We need 100,000 seals a year for the joint of a small gear case. Grease is inside; wet grass and splashing are outside.

The seal lies in a groove 2 mm wide and 1.15 mm deep. The opposite shell closes it with a flat face without a step. Measured from the first shaft, the groove's centre line runs at a radius of 17.6 mm round x = 0 and x = 32.4 with straight sides between, then 21.6 mm round x = 56 and 26.6 mm round x = 85. The four inward corners between these arcs have a radius of 3 mm.

The seal is laid in by hand before the case closes, and the case is normally never opened again. The shells are screwed face to face, so the seal carries none of the clamping load.

The groove fixes the path; the section and how the ends meet are open. A cut cord would leave a butt joint, the likeliest place to leak. So the seal is an endless ring, moulded to the groove's own outline. It then lies in the four inward corners without being held there. NBR stands the grease.

The section is round, 1.5 mm across. In a groove 1.15 mm deep it is squeezed by 0.35 mm, or 23%, which leaves contact when the shells are slightly out of flat. Its area is 1.77 mm² against the groove's 2.3 mm², a fill of 77%. The rubber can therefore spread sideways, and the shells still close face to face. A round section also has no right way up, so it can't be laid in wrongly.

CAD program (FreeCAD, mm):

```python
"""Case seal."""

import math

import FreeCAD as App
import Part
from FreeCAD import Vector

STAGES = [(0.6, 12, 33), (0.6, 16, 47), (0.8, 15, 44), (1, 14, 44)]
X0, X1, X2, X3, X4 = (sum(m * (p + w) / 2 for m, p, w in STAGES[:k]) for k in range(5))  # 0, 13.5, 32.4, 56, 85
WALL = 2
LOBE_R, MID_LOBE_R = 26.7, 21.7
ROOM_R = (15.7, MID_LOBE_R - WALL, LOBE_R - WALL)
CORD_D = 1.5
CORD_OUT = 1.9
CORD_BEND = 3


def bend(xa, ra, xb, rb, r):
    """Start, middle and end of the fillet r in the upper notch between two circles on the x axis."""
    d = xb - xa
    along = (d**2 + (ra + r) ** 2 - (rb + r) ** 2) / (2 * d)
    centre = Vector(xa + along, math.sqrt((ra + r) ** 2 - along**2), 0)
    a, b = Vector(xa, 0, 0), Vector(xb, 0, 0)
    return (
        a + (centre - a) * (ra / (ra + r)),
        centre - Vector(0, r, 0),
        b + (centre - b) * (rb / (rb + r)),
    )


def room_outline(out=0):
    """The gear room's outline, or a line that runs so far outside it."""
    r0, r1, r2 = (r + out for r in ROOM_R)
    r = CORD_BEND + CORD_OUT - out
    bend1 = bend(X2, r0, X3, r1, r)
    bend2 = bend(X3, r1, X4, r2, r)

    slot_end = Vector(X2, 0, 0)
    shoulder = Vector(X2, r0, 0)
    half_way = (shoulder - slot_end) + (bend1[0] - slot_end)
    half_way.normalize()

    top = [
        (shoulder, slot_end + half_way * r0, bend1[0]),
        bend1,
        (bend1[2], Vector(X3, r1, 0), bend2[0]),
        bend2,
    ]
    bottom = [tuple(Vector(p.x, -p.y, 0) for p in reversed(arc)) for arc in reversed(top)]
    lobe = (bend2[2], Vector(X4 + r2, 0, 0), bottom[0][0])

    edges = [Part.LineSegment(Vector(0, r0, 0), shoulder).toShape()]
    edges += [Part.Arc(*arc).toShape() for arc in top + [lobe] + bottom]
    edges.append(Part.LineSegment(Vector(X2, -r0, 0), Vector(0, -r0, 0)).toShape())
    edges.append(Part.Arc(Vector(0, -r0, 0), Vector(-r0, 0, 0), Vector(0, r0, 0)).toShape())
    return Part.Wire(edges)


path = room_outline(CORD_OUT)
start = Vector(0, ROOM_R[0] + CORD_OUT, 0)
profile = Part.Wire(Part.makeCircle(CORD_D / 2, start, Vector(1, 0, 0)))
seal = path.makePipeShell([profile], True, False)

result = seal
Part.show(result)
```
